On the drive end of a small ball screw, a lock nut has to clamp two ball bearings against the screw's shoulder, and this part passes the nut's force on to them. Take the bearings' motor-side face as zero. The journal is 10 mm in diameter, and its M10 x 1 thread runs from 6 to 20 mm. The nut is 8 mm thick and 16 mm across flats. The bearing's inner ring is 15.1 mm across its face, and the outer ring must not be touched. The housing's 22 mm bore ends at 5 mm, where an open chamber gives a spanner access. The drive can thrust with 2,160 N. We build 60 machines a year.

The nut can't seat before its thread begins at 6 mm, and a spanner can only turn it beyond the bore's end at 5 mm. A plain sleeve 8 mm long puts it from 8 to 16 mm, in the chamber and fully on the thread.

The outside is 15 mm, just inside the inner ring's face, so the outer ring stays free. It also leaves 3.5 mm all round in the housing's bore. The bore is 10.1 mm and slides over the journal.

After 0.3 mm chamfers on the outer edges, the end face has about 83 mm². The drive's thrust puts 26 MPa on it, before the nut's own preload. C45 takes that easily. The collar is turned from bar, tumbled and blackened.

CAD program (CadQuery, mm):

```python
"""Slide collar."""

import cadquery as cq

SCREW_12 = dict(journal=10)
COLLAR = 8
outside = SCREW_12["journal"] + 5
bore = SCREW_12["journal"] + 0.1
length = COLLAR

ring = (
    cq.Workplane("XY")
    .circle(outside / 2)
    .extrude(length)
    .edges("%CIRCLE")
    .chamfer(0.3)
    .faces(">Z")
    .workplane()
    .hole(bore)
)

result = ring
```
